Each of a serving robot's two doors stands on one lower pivot; design it for 2,000 a year. The door weighs 1.2 kg and swings 100 degrees. When someone pushes its lower end while it is open, the pivot takes up to 930 N sideways.

Take the top of the floor bush's flange as datum. The plastic bush has an 8.06 mm bore, 5.5 mm long, and a 15 mm flange. The door's aluminium foot rail starts 1 mm above the datum; it is 14 mm wide and has 8.5 mm of solid metal with a reamed 7.97 mm hole. The pivot must stay fast in it. The floor's underside is 7 mm below the datum, and nothing may stick out there.

At assembly the door is lowered into the bush while leaning by 2 degrees, then swung upright. Soup and cleaning water reach this spot.

I turn it in one piece from stainless 303, which machines freely and stands soup and cleaning water without plating that would wear off.

The upper end is 8 mm thick and 8 mm long, a 0.03 mm press fit in the rail, just short of its solid depth. A 12 mm collar, 1 mm thick, sets how far it is pressed in. The collar fills the gap under the rail and rests on the bush flange, so it also carries the door.

The journal is 7.85 mm thick, 0.21 mm less than the bore. Leaning by 2 degrees over the bush's 5.5 mm takes 0.19 mm, so the door can be stood in at a slant. A 0.8 mm chamfer helps it find the hole. At 7 mm long, it ends flush with the floor's underside.

930 N in the middle of the bush act 2.75 mm below the collar, which gives 2.6 N m and about 54 MPa in the journal.

The model, in build123d:

```python
"""Door pivot, upright; z = 0 is the journal's lower end, 7 mm below the top of the bush's flange. Pressed into the foot rail up to its collar; the journal's play lets the door be stood in the floor at a slant, and swung under the roof."""

from build123d import *

DOOR_BUSH = (8, 10, 5.5, 15)
SPINDLE_IN, SPINDLE_COLLAR, PIVOT_D, PIVOT_L, PIVOT_COLLAR_T = 8, 12, 7.85, 7, 1


def turned(points):
    """A solid of revolution about Z from its (radius, z) corners."""
    with BuildPart() as part:
        with BuildSketch(Plane.XZ):
            Polygon(*points, align=None)
        revolve(axis=Axis.Z)
    return part.part


r, head, collar = PIVOT_D / 2, DOOR_BUSH[0] / 2, PIVOT_L + PIVOT_COLLAR_T

result = turned([(0, 0), (r - 0.8, 0), (r, 0.8), (r, PIVOT_L), (SPINDLE_COLLAR / 2, PIVOT_L), (SPINDLE_COLLAR / 2, collar), (head, collar), (head, collar + SPINDLE_IN - 0.5), (head - 0.5, collar + SPINDLE_IN), (0, collar + SPINDLE_IN)])
```
